Design the fixed core of an outrunner motor that drives a drone's propeller. It holds the stator and both shaft bearings. Heights count from the upper face of the mount's deck.
- Deck: 3 mm thick, 28 mm centre hole, four M4 screws from below on a 40 mm circle.
- Stator: 28 mm bore, 15 mm high, bonded from 9.5 to 24.5. Its windings hang down to 6.9, outside radius 26.
- Bearings: two of 10 × 22 × 6 mm, outer faces at -2.5 and 24.5. A clip on the shaft pulls up on the lower one.
- Loads: 82 N upward on the shaft, 4 N m peak torque on the stator.
- The windings' heat must get out.
- 600 a year.

Every seat is round and on one axis, so I turn the base from 6061-T6 bar, which also leads heat from the stator into the deck.

A 28 mm tube runs the full 27 mm. Its lower end centres in the deck, and its upper part carries the stator against a 32 mm shoulder. The bond sees 4 N m / (2π × 14² × 15 mm³) = 0.22 MPa.

The bearing seats are bored just under 22 mm for a light press, with 3 mm of wall round them. Between them the bore narrows to 19.5 mm. The lower bearing bears up against that step, so thrust does not rely on the press fit.

The flange is 50 mm across and 6 mm thick. That gives room for 6 mm of M4 thread and stays 0.9 mm below the windings.

The part in FreeCAD (millimetres):

```python
"""Motor base. The deck's upper face, from which the brief counts heights, lies at z = 11."""

import math
import FreeCAD as App
import Part
from FreeCAD import Vector

Z = Vector(0, 0, 1)
POD_DECK = (8, 11)
BASE_FOOT, BASE_FLANGE_R, BASE_FLANGE_TOP, BASE_TUBE_R, BASE_SCREW_R = 8.5, 25, 17, 14, 20
STATOR_Z = (20.5, 35.5)
BEARING_D = 22
BEARING_W = 6


def polar(r, angle):
    return r * math.cos(math.radians(angle)), r * math.sin(math.radians(angle))


def ring_of(r, count, first=0):
    return [polar(r, first + 360 * k / count) for k in range(count)]


def tapped(at, way, size, length):
    return Part.makeCylinder(size / 2, length, at, way)


def half_section(points):
    corners = [Vector(x, 0, z) for x, z in points]
    return Part.Face(Part.makePolygon(corners + corners[:1]))


BASE_SEAT_R, BASE_WAIST_R, RING_SEAT_R = BASE_TUBE_R - 0.02, 9.75, BEARING_D / 2 - 0.008
BASE_LINE = [(BASE_SEAT_R - 0.4, BASE_FOOT), (BASE_SEAT_R, BASE_FOOT + 0.4), (BASE_SEAT_R, POD_DECK[1]), (BASE_FLANGE_R, POD_DECK[1]), (BASE_FLANGE_R, BASE_FLANGE_TOP),
             (16, BASE_FLANGE_TOP), (16, STATOR_Z[0]), (BASE_SEAT_R, STATOR_Z[0]), (BASE_SEAT_R, STATOR_Z[1] - 0.5), (BASE_SEAT_R - 0.5, STATOR_Z[1])]
BASE_BORE = [(RING_SEAT_R + 0.3, STATOR_Z[1]), (RING_SEAT_R, STATOR_Z[1] - 0.3), (RING_SEAT_R, STATOR_Z[1] - BEARING_W), (BASE_WAIST_R, STATOR_Z[1] - BEARING_W),
             (BASE_WAIST_R, BASE_FOOT + BEARING_W), (RING_SEAT_R, BASE_FOOT + BEARING_W), (RING_SEAT_R, BASE_FOOT + 0.3), (RING_SEAT_R + 0.3, BASE_FOOT)]
BASE_HOLES = [tapped(Vector(x, y, POD_DECK[1]), Z, 4, BASE_FLANGE_TOP - POD_DECK[1]) for x, y in ring_of(BASE_SCREW_R, 4, 45)]
points = BASE_LINE + BASE_BORE
holes = BASE_HOLES

part = half_section(points).revolve(Vector(0, 0, 0), Z, 360)
part = part.cut(holes)

result = part
Part.show(result)
```
